Between the moving stage of a marking machine and its electronics lies a floor. It carries the controller board and keeps moving leads apart from it.

Datum: the frame's top face, at the machine's centre; x right, y rear.

- Frame: M3 threads at (-100, -48), (50, -48), (-116, 24), (116, 24).
- Housing inside: 246 x 123 mm. Its front may be pressed against this part with 200 N.
- Board: six press-in standoffs for 4.2 mm holes, at (-117.3, -53), (-101.3, 7), (-30.3, -53), (-21.3, 7), (52.7, -37), (35.7, 7).
- Motor and its bridge rise through x 60.5 to 107.5, y -55 to 11.
- A cable mast passes through, sweeping x -34 to 101, y 31.5 to 46.5.
- Three cables with fitted plugs rise at y 55.5, x -114, -99 and 114, in grommets for 8 mm holes in 1.2 mm sheet.
- Moving leads are tied down at (21, 19), in a bundle 11 mm wide.
- 500 a year.

The grommets call for 1.2 mm sheet, and a flat piece with this many openings suits the laser. Galvanised DX51D needs no coating afterwards.

At 244 x 121.6 mm the sheet nearly fills the housing. Its front edge is 0.7 mm behind the wall and backs it when somebody leans there. The 200 N goes into four M3 screws, 50 N each.

The front right corner is cut out from x 60 and up to y 13, which clears the motor and its bridge by at least 0.5 mm. The mast runs in a slot of 144 x 19 mm, which leaves 2 mm at each side and at least 4 mm at the ends.

Each grommet hole opens to the rear edge through a gap 5.4 mm wide. A cable can be lifted out sideways with its plug on, which a closed hole would prevent.

Two small slots, 13 mm apart, take a cable tie round the 11 mm bundle.

The standoff hole at (-117.3, -53) is 4.7 mm from the left edge, 1.3 mm less than the 6 mm that press-in M3 standoffs usually ask for. Pressed in freely, the standoff would bulge the edge and grip less well. The housing leaves only 1 mm to widen the sheet, so the press tool holds that edge with a stop while the standoff goes in. A comment at the standoff holes in the model asks for it.

The part in build123d (millimetres):

```python
"""Shield."""

from build123d import *

CLEARANCE = {2.5: 2.7, 3: 3.4, 4: 4.5, 5: 5.5, 8: 9}  # ISO 273 medium; fine for M2.5
SHIELD_SCREWS = [(-100, -48), (50, -48), (-116, 24), (116, 24)]
MAST_X = 36
MAST_Y = 39
MAST_WAIST = 11
TIE_W = 2.5
TIE_T = 1
TIE_REACH = 15
SHIELD_T, SHIELD_L, SHIELD_W = 1.2, 244, 121.6
SHIELD_BAY = (60, 13)
MAST_SLOT_L, MAST_SLOT_W = 144, 19
GROMMET_HOLE, GROMMET_BORE, GROMMETS = 8, 5.4, [(x, 55.5) for x in (-114, 114, -99)]
LOOP_TIE_X, LOOP_TIE_Y = MAST_X - TIE_REACH, 19
STANDOFF_HOLE = 4.2
BOARD_X = -122.3
BOARD_Y = -58
BOARD_HOLES = [(5, 5), (21, 65), (92, 5), (101, 65), (175, 21), (158, 65)]

with BuildPart() as shield:
    with BuildSketch() as plan:
        Rectangle(SHIELD_L, SHIELD_W)
        with Locations(SHIELD_BAY):
            Rectangle(SHIELD_L, SHIELD_W, align=(Align.MIN, Align.MAX), mode=Mode.SUBTRACT)  # bay of the X motor
        fillet(plan.vertices(), 2)
        with Locations((MAST_X - 3, MAST_Y)):
            RectangleRounded(MAST_SLOT_L, MAST_SLOT_W, 2, mode=Mode.SUBTRACT)
        with Locations(*GROMMETS):
            Circle(GROMMET_HOLE / 2, mode=Mode.SUBTRACT)
            Rectangle(GROMMET_BORE, GROMMET_HOLE, align=(Align.CENTER, Align.MIN), mode=Mode.SUBTRACT)  # a cable lifts out with its plug on
        with Locations(*SHIELD_SCREWS):
            Circle(CLEARANCE[3] / 2, mode=Mode.SUBTRACT)
        with Locations((BOARD_X, BOARD_Y)), Locations(*BOARD_HOLES):
            Circle(STANDOFF_HOLE / 2, mode=Mode.SUBTRACT)  # the first is 4.7 from the left edge: hold that edge with a stop when pressing
        with Locations((LOOP_TIE_X, LOOP_TIE_Y)), GridLocations(0, MAST_WAIST + 2 * TIE_T, 1, 2):
            Rectangle(TIE_W + 0.5, 2 * TIE_T, mode=Mode.SUBTRACT)
    extrude(amount=SHIELD_T)

result = shield.part
```
